- Two of these make a fork that holds the foot of a mast's stay on a robot's front deck. The stay comes off by hand.
- They stand on a steel cross tube, 20 mm wide, its corners rounded to 2 mm. Datum: its top face. The deck sheet, 1.5 mm thick, lies on that face around them; its opening for the fork is 26 mm long and 37 mm across.
- The stay is a 15 mm square tube that comes down at 46°. Its square-cut end reaches 9 mm past the pin; its length is cut to suit. The fork is 17 mm wide inside.
- The pin is 6 mm, with a grip of 30 mm.
- When the robot folds, another deck closes to 26 mm above the datum.
- Load: about 320 N along the stay, if someone pushes the mast's head with 250 N.
- Outdoors; 800 a year.

Height is the tight dimension here. The stay's lower corner hangs 9 × sin 46° + 7.5 × cos 46° = 11.7 mm below the pin. With the pin 15 mm up, the corner clears the tube by 3.3 mm. It also stays 1.8 mm above the deck's upper face, so it can't catch on the edge of the opening. A 9 mm radius round the hole brings the top to 24 mm, 2 mm under the deck that closes over it.

The cheek is 18 mm wide, so it ends 1 mm short of the tube's sides. The flat of the tube's top is only 16 mm wide between its rounded corners, which leaves no seat for a weld at the cheek's edges: the weld runs along its broad faces.

Thickness follows from the pin: 17 + 2 × 6 = 29 mm fits its 30 mm grip. Strength would allow far less, since 320 N on one 6 × 6 mm bearing face is 9 MPa.

The hole is 6.3 mm, so that the pin still goes in by hand after coating. The outline is flat and has no bends, so it is laser-cut from S355 plate and welded on.

The model, in CadQuery:

```python
"""Stay cheek, drawn flat about the middle of its hole. y points up; the datum, the tube's top face, is at y = -15."""

import cadquery as cq

FRAME_TOP = 722
STAY_PIN_Z, STAY_PIN_D, STAY_PAST = FRAME_TOP + 15, 6, 9
STAY_CHEEK = 6
pin_z = STAY_PIN_Z
hole = STAY_PIN_D + 0.3
thickness = STAY_CHEEK

foot = FRAME_TOP - pin_z
lug = (
    cq.Workplane("XY")
    .moveTo(-STAY_PAST, foot)
    .lineTo(STAY_PAST, foot)
    .lineTo(STAY_PAST, 0)
    .threePointArc((0, STAY_PAST), (-STAY_PAST, 0))
    .close()
    .moveTo(0, 0)
    .circle(hole / 2)
    .extrude(thickness / 2, both=True)
)

result = lug
```
